Beside the left edge of a robot's display, a steel post meets the plate that carries the screen. Cover that joint from the front. Use the post's axis and top as datum; "out" is away from the display.

The post is 22 mm square and powder-coated, and runs down out of the cover. Its back lies in the same plane as the display's back. A 3 mm plate lies behind that plane, from the display to 29.5 mm out and from the post's top to 46 mm down. It has 3.4 mm holes 21.5 mm out and 32 mm down, and 29.5 mm in and 11 mm down. A rear lid closes the joint from behind with M3 screws through these holes, and one more 18.5 mm out and 85 mm down. The display's edge is 42.5 mm in, and its face 38 mm ahead of the plane; stay behind that face. The cover carries no load, but guests touch it. 60 a year.

This is a many-sided body for 60 robots a year, so I print it from PA12 powder and paint it. No mould is needed, and it can be any shape that suits the head.

It is 77 mm wide and 129 mm high, and starts 1 mm from the display. The body is 32 mm deep and a raised front panel adds 3 mm, so it stays 3 mm behind the screen's face. The body's front edges are chamfered 2.5 mm for the hands, and three upright grooves mark the panel. That chamfer doesn't reach the panel itself, which stands 3 mm ahead and which hands meet first, nor the grooves, the recess and the slot. Their front edges would be sharp, so they get a 0.5 mm chamfer of their own. The panel's corners, of which the sharpest is 65 degrees, are rounded to 1 mm.

A channel 23 mm wide, open at the back and underneath, fits over the post with 1 mm of room for paint and print. Three holes, 4 mm across and 9 mm deep, take M3 heat-set inserts 6 mm long, because the lid must come off again and threads in nylon wear. Apart from a small slot and a shallow recess in the front, the rest is left solid, about 0.2 kg: simple, but heavier than a shell would be.

The model, in build123d:

```python
"""Left shoulder, drawn as the right one and mirrored at the end.

It is placed as on the robot: x from the robot's middle, y toward its back, z up from the floor.
The post, here called the neck, ends up with its axis at x = -232.5, y = -35 and its top at z = 1344; "out" is -x.
"""

from build123d import *

SKIN = 1.5
PRINT_BREAK = 0.5  # chamfer on printed edges that a hand meets
INSERT_D, INSERT_L = 4, 6  # M3 heat-set inserts
SLIP = 1  # room across a welded, coated part for the print that goes over it
INNER_X = 220
NECK = 22
NECK_Y = -35
NECK_TOP = 1344
NECK_X = INNER_X + SKIN + NECK / 2
HEAD_Y = NECK_Y + NECK / 2  # the plane of the display's back, the necks' backs and the head plate's front
COVER_TOP = 1366
SHELL_T = 32
SHOULDER = [(191, 1284), (207, 1270), (207, 1249), (219, 1237), (246, 1237), (258, 1248), (258, 1266), (268, 1284), (268, 1327), (229, COVER_TOP), (191, COVER_TOP)]
SHOULDER_BOSS = [(199, 1284), (213, 1273), (213, 1252), (222, 1243), (243, 1243), (252, 1251), (252, 1268), (262, 1286), (262, 1324), (227, 1359), (211, 1359), (211, 1290)]
SHOULDER_GROOVES, SHOULDER_SCREWS = (222, 235, 248), [(254, 1312), (203, 1333), (251, 1259)]


def facing(y):
    """The (x, z) plane at y; it extrudes toward the front."""
    return Plane.XZ.offset(-y)


def prism(plane, corners, amount, mode=Mode.ADD, radius=0):
    with BuildSketch(plane) as sketch:
        Polygon(*corners, align=None)
        if radius:
            fillet(sketch.vertices(), radius)
    extrude(sketch.sketch, amount, dir=plane.z_dir, mode=mode)


def slab(plane, centres, size, amount, mode=Mode.ADD, radius=0, turn=0):
    with BuildSketch(plane) as sketch:
        with Locations(*centres):
            if radius * 2 == size[1]:
                SlotOverall(*size, rotation=turn)
            elif radius:
                RectangleRounded(*size, radius, rotation=turn)
            else:
                Rectangle(*size, rotation=turn)
    extrude(sketch.sketch, amount, dir=plane.z_dir, mode=mode)


def discs(plane, centres, d, amount, mode=Mode.ADD):
    with BuildSketch(plane) as sketch:
        with Locations(*centres):
            Circle(d / 2)
    extrude(sketch.sketch, amount, dir=plane.z_dir, mode=mode)


def holes(plane, centres, d, depth):
    discs(plane, centres, d, depth, Mode.SUBTRACT)


def shoulder_window():
    slab(facing(0), [(201, 1351)], (13, 4), 70, Mode.SUBTRACT, 2, -25)


def make_right_shoulder():
    front = facing(HEAD_Y - SHELL_T)
    with BuildPart() as shoulder:
        prism(facing(HEAD_Y), SHOULDER, SHELL_T)
        chamfer(shoulder.faces().sort_by(Axis.Y)[0].edges(), 2.5)
        prism(front, [(190, 1290), (200, 1290), (207, 1297), (207, 1337), (200, 1344), (190, 1344)], -8, Mode.SUBTRACT)
        shoulder_window()
        walls = shoulder.faces().filter_by(lambda face: abs(face.normal_at().Y) < 1e-4)
        chamfer(walls.edges().group_by(Axis.Y)[0], PRINT_BREAK)  # the mouths of the recess and the slot
        prism(front, SHOULDER_BOSS, 3, radius=1)
        slab(front.offset(3), [(x, 1307) for x in SHOULDER_GROOVES], (46, 4), -3, Mode.SUBTRACT, 2, 90)
        chamfer(shoulder.faces().sort_by(Axis.Y)[0].edges(), PRINT_BREAK)  # the panel's rim and its grooves' mouths
        slab(facing(HEAD_Y), [(NECK_X, NECK_TOP - 60)], (NECK + SLIP, 120 + SLIP), NECK + SLIP / 2, Mode.SUBTRACT)
        holes(facing(HEAD_Y), SHOULDER_SCREWS, INSERT_D, INSERT_L + 3)
    return shoulder.part


part = make_right_shoulder()

with BuildPart() as twin:
    add(part)
    mirror(about=Plane.YZ, mode=Mode.REPLACE)

result = twin.part
```
